- Eight of these cross-pieces form the open deck of a wooden soap dish: 800,000 a year, at low cost.
- Each one bridges two beech side pieces whose inner faces are 61 mm apart. Taking one inner face as zero, the facing holes are on one axis, with flat floors at -5.5 mm and 66.5 mm.
- The holes are 3.9 +0.11/0 mm across, with a 45° chamfer 0.3 mm deep at the mouth. Each takes a drop of waterproof PVA glue.
- The piece is pressed into its first hole through a comb, which then holds its free tip at pitch. The tip may be 0.5 mm off centre when the second side piece comes down on it.
- Leave room at each hole floor for a 0.3 mm scatter in cut length.
- A thumb presses with 20 N at midspan: no break, and no more than 1 mm of sag.
- Wet soap rests on it daily. Water must run off, and nothing may rust or splinter.

A plain round rod sheds water and touches the soap only along a line. I make it of bamboo, fibres lengthwise, 4 mm across. That is 0.1 mm over the nominal hole, so the rod grips and stands straight. Gauged to ±0.05 mm, it can still be 0.06 mm loose in the largest hole. There it can lean until its tip is 0.06 / 4.3 x 66 = 0.9 mm off centre, too far for the second hole to catch, and wet glue won't stop it. So the comb must hold the tip within 0.5 mm of centre, both along the row and across it, until the second side piece is on. After that, such a joint relies on glue.

With its ends free to turn, the thumb causes (20 x 61 / 4) / 6.28 = 49 MPa, about half of what breaks bamboo. The sag is 20 x 61³ / (48 x 10,000 x 12.6) = 0.75 mm.

At 71 mm long, it seats 5 mm in each side and leaves 0.5 mm at each floor for glue and length scatter.

Rims eased to 0.4 mm, with the hole's chamfer, catch a tip up to 0.65 mm off centre. The piece is sawn from polished rod against a stop, then tumbled, which also takes off splinters.

CAD program (FreeCAD, mm):

```python
"""Dowel. Round rod with eased rims, fibres along z, one end on z = 0; the brief's zero face is at z = 5."""

import FreeCAD as App
import Part
from FreeCAD import Vector

DISH_WIDTH = 77  # over both rails
RAIL_THICKNESS = 8  # along the dowels
DOWEL_DIAMETER = 4
DOWEL_SEAT = 5  # length inside each rail
RIM_RADIUS = 0.4  # tumbled lead-in at the dowel's ends
DOWEL_INSET = RAIL_THICKNESS - DOWEL_SEAT
DOWEL_LENGTH = DISH_WIDTH - 2 * DOWEL_INSET

rod = Part.makeCylinder(DOWEL_DIAMETER / 2, DOWEL_LENGTH, Vector(0, 0, 0), Vector(0, 0, 1))
rims = [edge for edge in rod.Edges if isinstance(edge.Curve, Part.Circle)]
result = rod.makeFillet(RIM_RADIUS, rims)

Part.show(result)
```
